A floor-standing laboratory machine needs a removable cover on the left of its machinery bay. Sizes are from the cabinet's middle plane (x), its middle front to back (y) and the floor (z).

- The frame's side face is at x −275.5, starts at z 32 and runs from y −281.5 to 281.5. It has M4 threads at y −240, −78, 84 and 246, at z 41 and 276.
- The housing above starts at z 290. Its outside is at x −277, and the cover should lie flush with it.
- Flat front and rear covers, with outsides at y ±295, end at x −250. Close the corners up to them.
- Warm air must leave between y −100 and 250 and between z 60 and 262, through at least 160 cm² of openings. A 5 mm rod must not enter.
- An M4 earth stud will be welded inside at y −200, z 200.
- It is wiped with disinfectant. 200 a year.

Flush with the housing leaves 1.5 mm outside the frame, so the cover is 1.5 mm DC01 sheet, powder coated. It is laser cut and folded, because 200 a year would not justify a press tool.

There are 80 slots of 60 × 4 mm, in five columns of sixteen. Each opens 237 mm², so together they give 189 cm², and 4 mm keeps the rod out. The field runs from y −76 to 246, which leaves plain sheet for the earth stud.

The front and rear edges fold in by 26 mm. They close the corners to within 1 mm of the neighbouring covers and stiffen the upright edges. Top and bottom stay flat, because the frame backs them along two rows of screws. Eight 4.5 mm holes take the M4 screws with some play. The top edge stops at z 289.5, leaving a 0.5 mm seam.

The model, in CadQuery:

```python
"""Left panel. Its outside lies at x = 0, which is x -277 in the cabinet; y and z are the cabinet's."""

import cadquery as cq

HALF_D = 295
BASE_Z = 32
WAIST_Z = 290
PANEL_T = 1.5
SKIN_R = 1
SEAM = 0.5
PANEL_RETURN = 26
SLOT_L, SLOT_W, SLOT_PITCH = 60, 4, (65.5, 10.2)
SIDE_SLOTS = (85, 160, 5, 16)
SIDE_SCREW_Y = (-240, -78, 84, 246)
LOW_ROW = 41
HIGH_ROW = 276
CLEARANCE = {3: 3.4, 4: 4.5, 5: 5.5, 6: 6.6, 8: 9, 10: 11}


def grid(us, vs):
    return [(u, v) for u in us for v in vs]


def make_left_panel():
    height = WAIST_Z - SEAM - BASE_Z
    inside = (
        cq.Workplane("XY", origin=(PANEL_T, 0, BASE_Z))
        .box(PANEL_RETURN - PANEL_T, 2 * (HALF_D - PANEL_T), height, centered=(False, True, False))
        .faces("<X").edges("|Z").fillet(SKIN_R)
    )
    panel = (
        cq.Workplane("XY", origin=(0, 0, BASE_Z))
        .box(PANEL_RETURN, 2 * HALF_D, height, centered=(False, True, False))
        .faces("<X").edges("|Z").fillet(SKIN_R + PANEL_T)
        .cut(inside)
    )

    y, z, columns, rows = SIDE_SLOTS
    slots = (
        cq.Workplane("YZ", origin=(0, y, z))
        .rarray(*SLOT_PITCH, columns, rows)
        .slot2D(SLOT_L, SLOT_W)
        .extrude(PANEL_T)
    )
    holes = (
        cq.Workplane("YZ")
        .pushPoints(grid(SIDE_SCREW_Y, (LOW_ROW, HIGH_ROW)))
        .circle(CLEARANCE[4] / 2)
        .extrude(PANEL_T)
    )
    return panel.cut(slots).cut(holes)


result = make_left_panel()
```
